A motor's encoder sits exposed on its rear bell and needs a cover that survives parcels: the 5.65 kg motor stands on it and may land on it. 20,000 a year, in wood dust, at up to 105 °C.

Datum: the bell's rear joint face and the shaft axis, x and y as seen from the motor's front, z rearward.

- Bell: outline 85.5 mm square, corners recessed to 59 mm flats; register 77.5 diameter, 1 high; M4 threads at (24.5, 38) and its quarter turns.
- Encoder: board 60 × 36, its plug reaching x = −34.5; the turning shaft end reaches z = 15.5 and can be pushed 0.5 further.
- Six 1 mm cores enter from −x, under a cable box 40 wide that reaches z = 13. The box needs a flat at x = −42.75 and M3 threads at y = ±17, z = 4. A lead may pull on it with 55 N.
- Room behind the joint: 44 mm.

This is a shell that gets hit, with threads and bosses in it, so I cast it in A380: walls at least 2.1 mm, or 1.7 mm beside the screw holes, floor 2 mm, rear edge rounded to 1.5 mm. It is 20 mm long, which leaves 2.5 mm between the shaft end and the floor, and 2 mm after a push.

Four bosses carry the M4 screws. Their heads sit in notches 4 mm deep, below the rear face, so the motor stands flat and a blow misses them. The notches open to the rear and widen that way, so the die needs no slide for them.

The rim is faced and bored to 77.65 mm to pass over the register. It meets the register only on narrow lands beside the screw bosses. That is enough, because no part of the encoder hangs on the cover. Two inner bosses give the cable box's M3 screws about 6 mm of thread, and a 14 mm wide notch in the rim between them lets the cores in.

The part in FreeCAD (millimetres):

```python
"""Encoder cover. z = 0 is its outer rear face and z runs forward, so the bell's joint face lies at z = 20; x and y are as in the brief."""

import math
import FreeCAD as App
import Part
from FreeCAD import Vector

FRAME = 86
BODY, FLAT, LOBE_R, RECESS_R = 85.5, 59, 3, 5  # the motor body's section, recessed at its corners
COVER_L = 20
TIE_X = 24.5
TIE_Y = 38
TIE_HOLE = 4.5
TIE_NOTCH_W = 9.5
COVER_NOTCH_DEPTH = 4
CHAMFER = 0.5
STOCK, DRAFT_OUT, DRAFT_IN, DRAFT_SHUT, CAST_R = 0.6, 1.2, 2.3, 3, 1.5
REGISTER_D, REGISTER_H, REGISTER_PLAY = 77.5, 1, 0.15
REAR_INSET, PAD_STOCK = 0.1, 1.3
ENCODER_NOTCH_W = 14
Z_ENCODER_NOTCH = 9
COVER_WALL, COVER_FLOOR, COVER_EDGE_R, COVER_BOSS_R, SIDE_BOSS_W, SIDE_BOSS_IN = 2.2, 2, 1.5, 6.5, 7, 36.5
M3 = 3
BOX_L = 37
BOX_W = 40
Z_BOX = 25.5
BOX_SCREW_Y = 17
BOX_SCREW_Z = (33, 16)


def turned(point, angle):
    """A point of the plane, turned about the axis."""
    c, s = math.cos(math.radians(angle)), math.sin(math.radians(angle))
    return (point[0] * c - point[1] * s, point[0] * s + point[1] * c, *point[2:])


TIES = [turned((TIE_X, TIE_Y), 90 * k) for k in range(4)]


def corner_polygon(corners, z, inset=0.0):
    """A wire at height z through counter-clockwise corners (x, y, radius), moved inwards by the inset."""
    points = [Vector(c[0], c[1], z) for c in corners]
    count = len(points)
    bends = []
    for i, point in enumerate(points):
        a = (point - points[i - 1]).normalize()
        b = (points[(i + 1) % count] - point).normalize()
        turn = a.cross(b).z
        corner = point + (b - a) * (inset / turn)
        radius = corners[i][2]
        if radius == 0:
            bends.append((corner,))
            continue
        radius += -inset if turn > 0 else inset  # outer corners tighten, inner ones open
        length = radius * math.tan(a.getAngle(b) / 2)
        centre = corner + (b - a) * (radius / abs(turn))
        middle = centre + (corner - centre).normalize() * radius
        bends.append((corner - a * length, middle, corner + b * length))
    edges = []
    for i, bend in enumerate(bends):
        if len(bend) == 3:
            edges.append(Part.Arc(*bend).toShape())
        edges.append(Part.LineSegment(bend[-1], bends[(i + 1) % count][0]).toShape())
    return Part.Wire(edges)


def body_corners(inset=0.0):
    """The body's outline: four flats with a round recess at each corner."""
    far, near, lobe = BODY / 2 - inset, FLAT / 2 - inset, max(LOBE_R - inset, CAST_R)
    quarter = [(far, near, lobe), (near, near, RECESS_R + inset), (near, far, lobe)]
    return [turned(c, 90 * k) for k in range(4) for c in quarter]


def tapered(corners, z0, z1, angle):
    """The outline at z0, drawn along z to z1 and narrowing by the draft angle."""
    start = corner_polygon(corners, z0)
    end = corner_polygon(corners, z1, slope(abs(z1 - z0), angle))
    return Part.makeLoft([start, end], True, True)


def rectangle(x0, x1, y0, y1, radius):
    return [(x0, y0, radius), (x1, y0, radius), (x1, y1, radius), (x0, y1, radius)]


def edges_at(shape, z):
    return [e for e in shape.Edges if abs(e.BoundBox.ZMin - z) < 1e-3 and abs(e.BoundBox.ZMax - z) < 1e-3]


def slope(length, angle):
    return length * math.tan(math.radians(angle))


def box_pad(z0, z1):
    """The cast pad that is milled flat for the cable box."""
    return tapered(rectangle(-BODY / 2 - PAD_STOCK, 2 - BODY / 2, -BOX_W / 2, BOX_W / 2, 0), z0, z1, DRAFT_SHUT)


def box_side_cut(z):
    """The milled face and the two tapped holes for the cable box."""
    face = Part.makeBox(2, BODY, BODY, Vector(-BODY / 2 - 2, -BODY / 2, -BODY / 2))
    depth = BODY / 2 - SIDE_BOSS_IN + 2
    holes = [Part.makeCylinder(M3 / 2, depth, Vector(-BODY / 2, y, z), Vector(1, 0, 0)) for y in (BOX_SCREW_Y, -BOX_SCREW_Y)]
    return face.fuse(holes)


def wall_notch(width, z0, z1):
    return tapered(rectangle(-BODY / 2 - 4, 2 - SIDE_BOSS_IN, -width / 2, width / 2, 0), z0, z1, DRAFT_SHUT)


def cover_envelope():
    half = TIE_NOTCH_W / 2
    notch = tapered([(TIE_X - half, TIE_Y - half, half), (FRAME / 2, TIE_Y - half, 0), (FRAME / 2, BODY / 2 + 4, 0), (TIE_X - half, BODY / 2 + 4, 0)], COVER_NOTCH_DEPTH, -1, -DRAFT_SHUT)
    envelope = tapered(body_corners(REAR_INSET), COVER_L + STOCK, 0, DRAFT_OUT)
    envelope = envelope.makeFillet(COVER_EDGE_R, edges_at(envelope, 0))
    envelope = envelope.fuse(box_pad(COVER_L + STOCK, Z_BOX - BOX_L / 2)).removeSplitter()
    return envelope.cut([notch.rotated(Vector(0, 0, 0), Vector(0, 0, 1), 90 * k) for k in range(4)])


def cover_room_corners():
    """The cover's inside at its rim: it follows the wall, and goes round the bosses of the screws."""
    far, near = BODY / 2 - COVER_WALL, FLAT / 2 - COVER_WALL
    boss_x, boss_y = TIE_X - COVER_BOSS_R, TIE_Y - COVER_BOSS_R + 2
    plain = [(far, near, CAST_R + 1), (FLAT / 2, near, 2 * RECESS_R), (boss_x, boss_y, RECESS_R), (boss_x, far, CAST_R + 1)]
    return [turned(c, 90 * k) for k in range(4) for c in plain]


def cover_casting():
    rim = COVER_L + STOCK
    room = tapered(cover_room_corners(), rim, COVER_FLOOR, DRAFT_IN)
    for y in (-BOX_SCREW_Y, BOX_SCREW_Y):
        room = room.cut(tapered(rectangle(-FRAME, -SIDE_BOSS_IN, y - SIDE_BOSS_W / 2, y + SIDE_BOSS_W / 2, CAST_R), rim, 0, -DRAFT_IN))
    room = room.makeFillet(0.6, edges_at(room, COVER_FLOOR))
    casting = cover_envelope().cut(room)
    casting = casting.cut(wall_notch(ENCODER_NOTCH_W, rim, Z_ENCODER_NOTCH))
    for x, y in TIES:  # cored clearance holes
        casting = casting.cut(Part.makeCone(TIE_HOLE / 2, TIE_HOLE / 2 + slope(rim - COVER_NOTCH_DEPTH, DRAFT_IN), rim - COVER_NOTCH_DEPTH, Vector(x, y, COVER_NOTCH_DEPTH)))
    return casting


r, floor = (REGISTER_D + REGISTER_PLAY) / 2, COVER_L - REGISTER_H - CHAMFER
cover = cover_casting()
cover = cover.cut(Part.makeCylinder(FRAME, 2, Vector(0, 0, COVER_L)))
cover = cover.cut(Part.makeCylinder(r, COVER_L + 2 - floor, Vector(0, 0, floor)))
cover = cover.cut(box_side_cut(BOX_SCREW_Z[1]))

result = cover.removeSplitter()
Part.show(result)
```
